In the motor of a chain hoist, enamelled copper wire lies in the slots of a steel stator core. This part insulates the wire from the steel, one piece to a slot.

- The core is 160 mm long and has 36 straight slots.
- Each slot runs from 59 to 77.5 mm from the motor's axis. It widens outward from 5.6 to 8.8 mm, with R1.25 in its two outer corners.
- Toward the axis the slot has an opening 2.5 mm wide, through which the wires enter. A strip 0.8 mm thick closes it after winding.
- The winding heads begin 2 mm beyond each end of the core.
- Supply 400 V, three phases; insulation class F, 155 °C.
- Varnish fixes everything at the end.
- Room in the slot is needed for copper.
- 108,000 pieces a year.

Every slot wall that the wire can touch must be covered, at 155 °C, and with as little loss of copper as possible.

Aramid paper withstands class F temperatures and can be folded. At 0.25 mm it takes about (18.6 + 18.6 + 8.8) x 0.25 = 11.5 mm² of a slot of 133 mm². Paper twice as thick would take about 23.

The liner is a trough that follows the slot: two flanks and a floor, with the slot's R1.25 on its outer corners so that it lies against the steel. It is open toward the axis, because the wires come in there and the closing strip slides in between the flanks.

It is 163 mm long, so it stands 1.5 mm out of the core at each end. There the wires bend away over the sharp edge of the laminations. The winding heads begin at 2 mm, so the cuffs stay clear of them.

A steel-rule die cuts the blanks, which are folded hot over a form.

CAD program (FreeCAD, mm):

```python
"""Slot liner."""

import math
import FreeCAD as App
import Part
from FreeCAD import Vector

STATOR_BORE = 115
STACK_L = 160
SLOT_SPAN = (1.5, 20)
SLOT_WIDTHS = (5.6, 8.8)
LINER_T = 0.25
CUFF = 1.5


def slot_section(z, liner=0, wedge=0):
    """The stator's slot on +x, less what a liner and a wedge take of it."""
    near, far = STATOR_BORE / 2 + SLOT_SPAN[0] + wedge, STATOR_BORE / 2 + SLOT_SPAN[1] - liner
    flare = (SLOT_WIDTHS[1] - SLOT_WIDTHS[0]) / 2 / (SLOT_SPAN[1] - SLOT_SPAN[0])
    side = [(x, SLOT_WIDTHS[0] / 2 + flare * (x - near + wedge) - liner * math.hypot(1, flare)) for x in (near, far)]

    # Rounded corners at the slot's bottom, tangent to the flared sides
    radius = 1.25 - liner
    turn = math.pi / 2 + math.atan(flare)
    cx, cy = far - radius, side[1][1] - radius * math.tan(turn / 2)
    upper = [Vector(cx + radius * math.cos(a), cy + radius * math.sin(a), z) for a in (0, turn / 2, turn)]
    lower = [Vector(p.x, -p.y, z) for p in reversed(upper)]

    start = Vector(near, -side[0][1], z)
    end = Vector(near, side[0][1], z)
    edges = [
        Part.LineSegment(start, lower[0]).toShape(),
        Part.Arc(*lower).toShape(),
        Part.LineSegment(lower[2], upper[0]).toShape(),
        Part.Arc(*upper).toShape(),
        Part.LineSegment(upper[2], end).toShape(),
        Part.LineSegment(end, start).toShape(),
    ]
    return Part.Face(Part.Wire(edges))


length = Vector(0, 0, STACK_L + 2 * CUFF)
liner = slot_section(-CUFF).extrude(length)
liner = liner.cut(slot_section(-CUFF, LINER_T, -1).extrude(length))

result = liner
Part.show(result)
```
